- Two of these sit on one long horizontal shaft and turn the two screws that raise a machine's cross rail.
- Datum: the plane through the bronze worm wheel's axis, square to the shaft. The wheel has 28 teeth of axial module 2.52, is 78 mm across, and its axis is 55.3 mm from the shaft's.
- Ratio 14:1, right-handed.
- Shaft: 20 mm, with a hole for a 6 × 32 mm pin 29 mm from the datum.
- A spacer tube of 28 mm outside meets one worm 20 mm from the datum, on the side away from the pin. It meets the other 38 mm from the datum, on the pin's side.
- Shaft and worms go in together through a 47 mm bore.
- Each screw lifts 10 kN, which takes 25 N m at the wheel; the shaft turns at 710 rpm, in grease.
- 80 a year.

With 28 teeth and a ratio of 14, the worm has two starts. The centre distance leaves it a pitch diameter of 40 mm. That makes 45 mm over the thread, which still passes the 47 mm bore.

At 25 N m the wheel pushes the worm along its shaft with 25 / 0.0353 = 710 N. The thread slides on bronze, so it is 16MnCr5, turned from bar and case-hardened. The bore is honed afterwards.

The thread is 40 mm long. The wheel's rim crosses the worm's pitch line over 33 mm, so it never runs off the end.

A plain hub of 32 mm carries the pin beyond the thread, where the hole doesn't cut a flank; it is as wide as the pin is long. Thread and hub end exactly 20 and 38 mm from the middle. One pattern therefore meets its spacer at either end of the shaft.

The part in build123d (millimetres):

```python
"""Lift worm."""

import math
from build123d import *

UP = (0, 0, 1)
REAR = (1, 0, 0)
FRONT = (-1, 0, 0)
LEFT = (0, 1, 0)
CUT = Mode.SUBTRACT
WORM_BACKLASH = 0.3
WORM_MODULE = 2.5
WORM_STARTS = 2
WORM_D = 40
WORM_L = 40
WORM_HUB = 38
WORM_ANGLE = math.degrees(math.asin(WORM_MODULE * WORM_STARTS / WORM_D))
AXIAL_MODULE = WORM_MODULE / math.cos(math.radians(WORM_ANGLE))


def on(point, way=UP, turn=0):
    """The place at point whose z runs along way; its x is the part's x, or the part's y where way is along x."""
    return Plane(point, x_dir=LEFT if way in (REAR, FRONT) else REAR, z_dir=way).location * Rot(0, 0, turn)


BED = Location()


def outline(points, plane=Plane.XY):
    """A face through corners (u, v) or (u, v, radius)."""
    corners = []
    for k, point in enumerate(points):
        here, radius = Vector(point[:2]), point[2] if len(point) > 2 else 0
        a, b = ((Vector(points[j % len(points)][:2]) - here).normalized() for j in (k - 1, k + 1))
        half = math.radians(a.get_angle(b)) / 2
        corners.append([here + a * radius / math.tan(half), here + (a + b).normalized() * radius * (1 / math.sin(half) - 1), here + b * radius / math.tan(half)] if radius else [here])
    edges = []
    for k, corner in enumerate(corners):
        if (corner[0] - corners[k - 1][-1]).length > 1e-6:
            edges.append(Edge.make_line(corners[k - 1][-1], corner[0]))
        if len(corner) > 1:
            edges.append(Edge.make_three_point_arc(*corner))
    return plane * Face(Wire(edges))


def turned(points, place=BED, mode=Mode.ADD):
    """A half section (r, z) revolved about the z of place."""
    with BuildPart() as feature:
        revolve(outline(points, Plane.XZ), Axis.Z)
    add(place * feature.part, mode=mode)


def boss(diameter, start, end, place=BED, edge=0, mode=Mode.ADD):
    turned([(0, start), (diameter / 2, start), (diameter / 2, end, edge), (0, end)], place, mode)


def bore(diameter, start, end, place=BED):
    boss(diameter, start, end, place, mode=CUT)


def cross_hole(diameter, z=0, way=REAR, reach=40):
    bore(diameter, -reach, reach, on((0, 0, z), way))


def worm(module, starts, diameter, middle, length, backlash=WORM_BACKLASH):
    """A right-handed worm along z; at middle, a gap lies on its -x side."""
    lead, root, tip = math.pi * module * starts, diameter / 2 - 1.25 * module, diameter / 2 + module
    half = lambda r: math.pi * module / 4 + backlash / 2 + (r - diameter / 2) * math.tan(math.radians(20))
    section = outline([(root, -half(root)), (tip + 0.2, -half(tip + 0.2)), (tip + 0.2, half(tip + 0.2)), (root, half(root))], Plane.XZ)
    groove = Solid.sweep(section, Edge.make_helix(lead, lead / 2, diameter / 2), is_frenet=True)
    turns = math.ceil(length / lead + 1)
    with BuildPart() as feature:
        boss(2 * tip, middle - length / 2, middle + length / 2, Rot(0, 0, 50))
        for start in range(starts):
            for k in range(-turns, turns):
                add(Pos(0, 0, middle + k * lead / 2) * Rot(0, 0, 180 * (k + 1) + 360 * start / starts) * groove, mode=CUT, clean=False)
    add(feature.part)


with BuildPart() as screw:
    worm(AXIAL_MODULE, WORM_STARTS, WORM_D, 0, WORM_L)
    boss(32, WORM_L / 2 - 1, WORM_HUB)
    bore(20, -WORM_L / 2, WORM_HUB)
    cross_hole(6, WORM_HUB - 9)

result = screw.part
```
